Four cross-tube ends carry the tracks of a small tracked log lifter, and each needs a brace where it leaves the chassis. Take the chassis side plate's outer face as datum. The tube, 100 mm wide and 60 high with a 5 mm wall, passes through the side plate. Its top face is level, and it runs out 158.5 mm to a bolting flange. The side plate rises more than 150 mm above the tube. In the worst case the track pushes up with 6 kN, 249 mm out from the datum. The brace stands on the tube's centre line, in mud and rain, and must leave the welds between tube and plate and round the flange accessible. 400 are needed a year.

The track's push puts 6 kN × 0.249 m = 1.5 kNm into the joint. The tube runs through the side plate and could carry that alone, at about 54 MPa, but the stress would peak at the weld round it. A triangular plate 135 mm high on top of the tube deepens the joint there from 60 to 195 mm.

I cut it from 8 mm S355 by laser, as a flat piece needs no tooling, and weld it in. It runs 138.5 mm out along the tube and stops 20 mm short of the flange, which leaves room to weld there. An 8 mm chamfer at the inner corner clears the weld between tube and side plate. Both tips end in 12 mm flats, because a sharp point would burn away under the arc. The sloping edge is in compression; at 176 mm long it is only 22 times the thickness, so it will not buckle first.

CAD program (build123d, mm):

```python
"""Base gusset.

x runs outboard from the machine's middle, y up from the ground: the side plate's outer face is at x = 181, the tube's top at y = 175.
"""

import math
from build123d import *

SHIM = 1
SKIN = 2
HEAVY = 8
STOUT = 12
WIDE = 100
TRACK_Y = 330 + WIDE
ROLLER_W = 110
ROLLER_SPACER = 10
END_FLOAT = 0.5
FRAME_IN = ROLLER_W / 2 + ROLLER_SPACER + END_FLOAT + SHIM  # half the track frame's inside width; a spindle goes in with room, and is then shimmed to suit
HEAD_Y = 171
FIT_GAP = SKIN  # weldments go into each other with this room a side, which shims of 0.5 to 4 then fill to suit
BASE_Y = HEAD_Y + FIT_GAP
BASE_OUT = BASE_Y + HEAVY
CROSS_Z = 145
CROSS_H = 60
CROSS_END = TRACK_Y - FRAME_IN - 2 * STOUT


def rounded(corners, closed=True):
    """Lines and arcs through corners (x, y, z) or (x, y, z, radius)."""
    points, ends, edges = [Vector(*c[:3]) for c in corners], [], []
    for k, (c, p) in enumerate(zip(corners, points)):
        if len(c) < 4 or not closed and k in (0, len(points) - 1):
            ends.append((p, None, p))
            continue
        u, v = (points[k - 1] - p).normalized(), (points[(k + 1) % len(points)] - p).normalized()
        half = math.radians(u.get_angle(v)) / 2
        ends.append((p + u * c[3] / math.tan(half), p + (u + v).normalized() * c[3] * (1 / math.sin(half) - 1), p + v * c[3] / math.tan(half)))
    for k, (a, middle, b) in enumerate(ends):
        if middle is not None:
            edges.append(Edge.make_three_point_arc(a, middle, b))
        if (closed or k < len(ends) - 1) and (ends[(k + 1) % len(ends)][0] - b).length > 1e-6:
            edges.append(Edge.make_line(b, ends[(k + 1) % len(ends)][0]))
    return Wire(edges)


def outline(corners, plane=Plane.XY):
    """A face through corners (x, y) or (x, y, radius), looking along the plane's normal."""
    area = sum(a[0] * b[1] - a[1] * b[0] for a, b in zip(corners, corners[1:] + corners[:1]))
    return plane * Face(rounded([(c[0], c[1], 0, *c[2:]) for c in corners[:: 1 if area > 0 else -1]]))


low = CROSS_Z + CROSS_H / 2
with BuildPart() as part:
    extrude(outline([(BASE_OUT + 8, low), (CROSS_END - 20, low), (CROSS_END - 20, low + 12), (BASE_OUT + 12, 310), (BASE_OUT, 310), (BASE_OUT, low + 8)]), HEAVY)

result = part.part
```
